At the rear of a pellet stove, a flue pipe of 76.2 mm outside diameter ends at a bought exhaust blower, and this part joins the two so that the blower can be taken off. The blower has four M5 threads, 7 mm deep, on an 80 mm square centred on the pipe, and seals through a ceramic-fibre gasket 2 mm thick when squeezed; M5 x 12 bolts come from the pipe's side. Blower and elbow weigh about 2.4 kg, centred some 60 mm behind the gasket, the gas is at 250 °C or more, and one is needed for each of 2,000 stoves a year.

The gasket needs a flat, stiff face, and heat rules out anything but metal. I choose 4.76 mm S235 plate, laser-cut, welded to the pipe and painted with the firebox.

The thickness also suits the bolts: 12 − 4.76 − 2 leaves 5.2 mm in the blower's 7 mm threads, so they hold without bottoming. The weight asks little. About 24 N at 60 mm is 1.4 N m, spread over four bolts.

The outline is a 102 mm square with 10 mm corners, which puts 11 mm from each bolt's centre to the edges. The bolt holes are 5.5 mm. On the diagonal they lie 56.6 mm from the centre, so a bolt head clears the pipe by about 14 mm, room for the weld and a spanner. The bore is 76.6 mm, a 0.4 mm welding gap.

CAD program (FreeCAD, mm):

```python
"""Flue flange."""

import FreeCAD as App
import Part
from FreeCAD import Vector

P5 = 4.76
CLEAR = {3: 3.4, 4: 4.5, 5: 5.5, 6: 6.6, 8: 9}
WELD_GAP = 0.4
VENT = 76.2
BOTH = (-1, 1)
FLUE_HOLES = [(i * 40, j * 40) for i in BOTH for j in BOTH]


plate = Part.makeBox(102, 102, P5, Vector(-51, -51, -P5))
corners = [e for e in plate.Edges if e.BoundBox.ZLength > P5 / 2]
plate = plate.makeFillet(10, corners)

vent = Part.makeCylinder((VENT + WELD_GAP) / 2, P5, Vector(0, 0, -P5))
holes = [Part.makeCylinder(CLEAR[5] / 2, P5, Vector(x, y, -P5)) for x, y in FLUE_HOLES]
flange = plate.cut([vent] + holes)

result = flange
Part.show(result)
```
